The front end of a quadcopter needs a shell that covers the front of the electronics bay, surrounds the camera and stands on the ground as the two front feet.

Datum: ground level, craft centreline, x aft; mm.
- Two metal posts at (-94, ±26) have a shoulder at height 95 and a 5.5 mm neck up to the deck's underside at 97. The deck starts at x -105. A notch in its front edge, 12 long and 9 wide, lets the satellite module's lead up into the cover. Two tie slots, 3 long and 8 wide, pass through it at (-100, ±18). Its screws must not squeeze the shell.
- Two frame plates, 62.4 wide, start at x -105 and lie between heights 49 and 63.
- Camera ball: 62 diameter, centre (-178, 0), height 38, free to tilt.
- A cover stands on top from x -165 to -107. It is held from below by M3 screws at (-150, 0) and (-117, ±16.5), leaning 10°.
- Arm roots swing within 31 of (-61, ±41), at heights 51 to 60.
- Loaded craft 13 kg, half of it on this end.
- Outdoors, -10 to 40 °C; 1,000 a year.

Roof, front wall, cheeks and legs are one ABS moulding, open below and aft, so it draws from a plain two-plate mould with 1° of draft on the walls and 0.5° on the ribs. At 1,000 a year this replaces separate legs and their screws. The sprue sits on the roof, where the cover hides it.

The roof is 1.95 mm thick, 0.05 mm less than the height of the posts' necks. It drops over them and is shut in under the deck, while the screws pull on metal. The side walls pass outside the frame plates with about 0.4 mm to spare. As drawn, the roof can sink by 0.05 mm, onto the posts' shoulders. Two pairs of inner ribs end 0.1 mm above the upper plate, and catch the sides if the roof bends. A 2 mm roof, and 34 mm from these ribs' ends to the roof's top, would fill their gaps exactly, and a moulding 0.1 mm over size would be squeezed by the deck's screws after all. So that height is 33.9 mm, and the tolerances are 1.9 to 2.0 mm for the roof and 33.8 to 34.0 mm for the height. The posts' designer is asked for necks 2.00 to 2.05 mm high on posts 34.00 to 34.05 mm long, so that the shortest post still clears the largest moulding. The roof's play at the necks is then 0.15 mm at most. Over the 14 mm from the shoulders' front to the roof's aft edge, this lets the front wall, 84 mm ahead of that edge, nod by 0.15 x 84 / 14 = 0.9 mm; the arch clears the camera ball by 1 mm. The landing load passes up through the roof into the deck.

Each leg is stiffened by two ribs, 4.5 mm deep and 1.1 mm thick at the foot. Their draft thickens them to 2.8 mm at the roof, more than the 2 mm wall, so the mould's side faces need a fine grain to mask the sink marks. The front wall arches over the camera ball, and the sides are cut back where the arms swing.

An unbroken roof would close the deck's two tie slots from below, and no tie could pass. So it has two slots of its own under them, 4 mm long and 9 mm wide, which leave 0.5 mm all round.

The model, in build123d:

```python
"""Nose housing. Roof, front wall, cheeks round the camera pod and front legs; open below and aft.
It drops over the nose posts' necks; its roof is shut in between their shoulders and the deck, and two pairs of ribs end just above the upper frame plate."""

import math
from build123d import *

M3_CLEAR = 3.2
PLATE_T, BOTTOM_T, ARM_T, LINER_T = 3, 2, 8, 0.5
GAP = ARM_T + 2 * LINER_T
BAY_H = 34
BOTTOM_Z = 49
BOTTOM_TOP = BOTTOM_Z + BOTTOM_T
MID_Z = BOTTOM_TOP + GAP
MID_TOP = MID_Z + PLATE_T
DECK_Z = MID_TOP + BAY_H
DECK_TOP = DECK_Z + PLATE_T
PLATE_NOSE_X = -105
NOSE_HALF = 33
NOSE_POST = (-94, 26)
NOSE_NECK_D = 5.5
DECK_NOTCH = (12, 9)
TIE_SLOT = (-100, 18, 8, 3)  # in the deck: x, y, width and length
WINDOW_R = 3
WALL, FIT, DRAFT, RIB_DRAFT, RIB_ROOT_R = 2, 0.15, 1, 0.5, 0.6
ROOF_T, SEAT_PLAY = 1.95, 0.1  # the roof is thinner than the posts' necks are high, and the seat ribs end above their plate, so that the deck's screws can't squeeze the shell
NOSE_TOP_X, NOSE_LEAN, NOSE_BACK_X, NOSE_EDGE_R, BROW_Z = -167, 3, -84, 1.5, 56
LEG_X, LEG_BACK_X, CHIN_Z, SKIRT_X = -127, -106, 32, -93
CHEEK = ((-146, 35, 40), (-165, 43, 12))
LEG_RIBS, SEAT_RIBS, RIB_DEPTH, RIB_T = (-121.5, -111.5), (-101, -88), 4.5, 1.1
POD_X = -178
POD_Z = 38
POD_R = 31
BOX_SCREWS = ((-150, 0), (-117, -16.5), (-117, 16.5))
BOX_PULL = 10
BOX_SEAT = 2.7
UP = (Align.CENTER, Align.CENTER, Align.MIN)
SIDES = (-1, 1)


def sin(degrees):
    return math.sin(math.radians(degrees))


def tan(degrees):
    return math.tan(math.radians(degrees))


def both(*points):
    """Each point on the left and on the right."""
    return [(x, side * y) for x, y in points for side in SIDES]


BOX_PLACES = [Pos(x, y) * Rot(0, BOX_PULL, 0) for x, y in BOX_SCREWS]


def outline(corners, plane=Plane.XY):
    """A polygon through (x, y) or (x, y, corner radius)."""
    turning = sum(a[0] * b[1] - b[0] * a[1] for a, b in zip(corners, [*corners[1:], corners[0]]))
    with BuildSketch() as sketch:
        Polygon(*[c[:2] for c in (corners if turning > 0 else corners[::-1])], align=None)
        for x, y, *radius in corners:
            if radius:
                fillet(sketch.vertices().sort_by_distance((x, y, 0))[0], radius[0])
    return plane * sketch.sketch


def mirrored(half):
    """The corners of an outline that is symmetric about y = 0."""
    return [*half, *[(x, -y, *r) for x, y, *r in reversed(half) if y]]


def nose_front(z, inset=0):
    """A point on the nose's leaning front wall."""
    return NOSE_TOP_X - (DECK_Z - z) * tan(NOSE_LEAN) + inset, z


def nose_skin(inset, radius=0):
    """The nose's outside, or a room inside it; its sides spread downward by the draft."""
    aft, top = NOSE_BACK_X + 10, DECK_Z - min(inset, ROOF_T)
    section = [(-1, NOSE_HALF + (DECK_Z + 1) * tan(DRAFT) - inset), (top, NOSE_HALF + (DECK_Z - top) * tan(DRAFT) - inset)]
    with BuildPart() as skin:
        extrude(outline([nose_front(-1, inset), (aft, -1), (aft, top), nose_front(top, inset)], Plane.XZ), 2 * NOSE_HALF, both=True)
        extrude(outline([(y, z) for z, y in mirrored(section)], Plane.YZ), 2 * POD_X, mode=Mode.INTERSECT)
        if radius:
            fillet([edge for edge in skin.edges() if edge.center().Z > 0 and edge.center().X < aft - 1], radius)
    return skin.part


def nose_side():
    """The side walls' outline: they pass outside the lower plates, and are cut back where the front arms' roots swing."""
    ahead, sill = POD_X - POD_R, MID_Z + FIT
    return outline([(ahead, BROW_Z), (ahead, DECK_TOP), (NOSE_BACK_X, DECK_TOP), (NOSE_BACK_X - 2, sill, 1), (SKIRT_X, sill, 1), (SKIRT_X - 1, BOTTOM_Z - 5, 3), (LEG_BACK_X, CHIN_Z, 5),
                    (LEG_BACK_X - 1.5, 0, 3), (LEG_X + 1.5, 0, 3), (LEG_X, CHIN_Z, 3), *CHEEK, nose_front(BROW_Z)], Plane.XZ)


with BuildPart() as ribs:
    for x, bottom in [*[(x, 0) for x in LEG_RIBS], *[(x, MID_TOP + SEAT_PLAY) for x in SEAT_RIBS]]:
        root = RIB_T / 2 + (DECK_Z - bottom) * tan(RIB_DRAFT)
        extrude(outline([(x - RIB_T / 2, bottom), (x + RIB_T / 2, bottom), (x + root, DECK_Z), (x - root, DECK_Z)], Plane.XZ), 2 * NOSE_HALF, both=True)
    add(nose_skin(WALL + RIB_DEPTH), mode=Mode.SUBTRACT)
    add(nose_skin(WALL / 2), mode=Mode.INTERSECT)
brow_x = nose_front(BROW_Z, 2 * WALL)[0]
with BuildPart() as nose:
    add(nose_skin(0, NOSE_EDGE_R))
    extrude(nose_side(), 2 * NOSE_HALF, both=True, mode=Mode.INTERSECT)
    add(nose_skin(WALL, WALL / 2), mode=Mode.SUBTRACT)
    with BuildSketch(Plane.YZ.offset(brow_x)):  # the front wall arches over the pod
        add(outline([(y, z) for z, y in mirrored([(z, NOSE_HALF + (DECK_Z - z) * tan(DRAFT) - WALL) for z in (CHIN_Z, BROW_Z)])]))
        with Locations((0, POD_Z)):
            Circle(POD_R - 0.5)
    extrude(amount=-POD_R, mode=Mode.SUBTRACT)
    add(ribs.part)
    fillet([edge for edge in nose.edges(Select.NEW) if edge.length > 2 * RIB_DEPTH], RIB_ROOT_R)
    with Locations(*[Pos(0, 0, DECK_Z) * place * Pos(0, 0, -BOX_SEAT) for place in BOX_PLACES]):  # seats for the cover's screws
        Cone(3.2, 3.8, 1.5, align=UP)
    with BuildSketch(Plane.XY.offset(DECK_Z)):
        with Locations((PLATE_NOSE_X + DECK_NOTCH[0] / 2 - 2, 0)):  # the satellite lead's way
            RectangleRounded(DECK_NOTCH[0] + 4, DECK_NOTCH[1], WINDOW_R)
        with Locations(*[(x - BOX_SEAT / 2 * sin(BOX_PULL), y) for x, y in BOX_SCREWS]):
            Circle((M3_CLEAR + 0.5) / 2)
        with Locations(*both(NOSE_POST)):
            Circle((NOSE_NECK_D + 0.2) / 2)
        with Locations(*both(TIE_SLOT[:2])):  # the ties' way, under the deck's slots
            SlotOverall(TIE_SLOT[2] + 1, TIE_SLOT[3] + 1, rotation=90)
    extrude(amount=-2 * WALL, mode=Mode.SUBTRACT)

result = nose.part
```
